This part locks the bending wrist of a prosthetic hand, and a push of the wearer's finger along −x frees it. The datum is the wrist's axis, y. A drum of 14 mm radius and 16 mm width has slots 2.1 mm wide, which lie level 8 mm below the axis when they are to be locked and keep that width in to x = −9.1. There the drum pushes up or down with as much as 1,600 N. The part slides on a base 9 mm below the axis, in a groove 20.9 mm wide and 2.1 high, whose roof begins at x = −14. A pocket in the base, x = −18.5 to −13.1, 11.4 mm wide and 1 deep, is there to limit the travel. Base and roof end at a radius of 21 mm, and a 2.5 mm spring, 10.4 mm below the axis, pushes outward at x = 24.3. Sweat and dust reach it; 150 are needed a year.

The load decides the material. The slot grips the bar about 3.6 mm inside the roof's edge, where the bar is 16.2 mm wide and 2 mm thick: 1,600 × 3.6 / (16.2 × 2²/6) is about 530 MPa. Aluminium 7075, which yields at about 500, has no margin. Stainless 420, hardened to 34 HRC and then milled, yields at 800 MPa and resists sweat fairly well. Hardened after milling, the thin frame could warp by more than the 0.1 mm of play that the groove's height leaves it.

The part is a frame round the drum, so that pushing the tab on one side draws the bar out on the other. A lip of 2.2 mm in the 5.4 mm pocket gives 3.2 mm of travel. The bar's edge then stands at x = −12.6, and the drum reaches 12.1 at that height. The window's far edge, at 16, comes to 12.8. At 15.6 it would come to 12.4 and clear the drum in its middle, but not surely in its corners. Their radius of 1.1 mm takes 0.25 mm of that at the drum's sides, and 0.35 when the part lies 0.1 mm to one side in its groove: the corner would then stand at 12.05 and touch the drum. With the edge at 16 it stands at 12.45, and clears the drum by 0.3 mm.

The tab is 14 mm wide and hangs down outside the rim, which gives the finger a face 7 mm high below a bevel. A 1.5 mm hole through it takes a pin that guides the spring.

The model, in FreeCAD:

```python
"""Lock slider."""

import FreeCAD as App
import Part
from FreeCAD import Vector

BASE_TOP = -9
SLIDER_T = 2
SLIDER_W = 20.7
TOOTH_X, BAR_X, WINDOW_X, LIP = -9.4, -15.3, 16, (2.2, 8, 0.9)
TAB_X, TAB_STEP, TAB_END, TAB_W, TAB_SEAT, TAB_BOTTOM, TAB_BEVEL = 24.3, 27, 29, 14, -12.2, -15.5, 1.5
LOCK_SPRING_Z = -10.4
SPRING_GUIDE_D = 1.5


def block(x, y, z):
    return Part.makeBox(x[1] - x[0], y[1] - y[0], z[1] - z[0], Vector(x[0], y[0], z[0]))


def prism(points, y0, y1):
    """An outline in x and z, from y0 to y1."""
    corners = [Vector(x, y0, z) for x, z in points]
    return Part.Face(Part.makePolygon(corners + corners[:1])).extrude(Vector(0, y1 - y0, 0))


def upright_edges(shape, x):
    """The edges along z at that x."""
    return [e for e in shape.Edges if e.BoundBox.ZLength > 1 and abs(e.CenterOfMass.x - x) < 0.01]


BASE_WINDOW = (23.4, 16.8)


def slider_outline():
    half = SLIDER_W / 2
    points = [(BAR_X, -half), (20.5, -half), (TAB_X, -TAB_W / 2), (TAB_END, -TAB_W / 2), (TAB_END, TAB_W / 2), (TAB_X, TAB_W / 2), (20.5, half), (BAR_X, half)]
    corners = [Vector(x, y, 0) for x, y in points]
    outline = Part.Face(Part.makePolygon(corners + corners[:1])).extrude(Vector(0, 0, -20))
    for x, radius in ((BAR_X, 6), (TAB_X, 3.1), (TAB_END, 1)):
        outline = outline.makeFillet(radius, upright_edges(outline, x))
    return outline


def slider_window():
    window = block((TOOTH_X, WINDOW_X), (-BASE_WINDOW[1] / 2, BASE_WINDOW[1] / 2), (-20, 0))
    return window.makeFillet(1.1, upright_edges(window, TOOTH_X) + upright_edges(window, WINDOW_X))


top = BASE_TOP + SLIDER_T
side = [(-20, BASE_TOP), (TAB_X, BASE_TOP), (TAB_X, TAB_SEAT), (TAB_STEP, TAB_SEAT), (TAB_STEP, TAB_BOTTOM), (TAB_END + 1, TAB_BOTTOM), (TAB_END + 1, top - TAB_BEVEL - 1), (TAB_END - TAB_BEVEL, top), (-20, top)]
part = slider_outline().common(prism(side, -15, 15))
part = part.fuse(block((BAR_X, BAR_X + LIP[0]), (-LIP[1] / 2, LIP[1] / 2), (BASE_TOP - LIP[2], BASE_TOP))).removeSplitter()
part = part.cut(slider_window())
part = part.cut(Part.makeCylinder(SPRING_GUIDE_D / 2, TAB_END - TAB_X, Vector(TAB_X, 0, LOCK_SPRING_Z), Vector(1, 0, 0)))

result = part.removeSplitter()
Part.show(result)
```
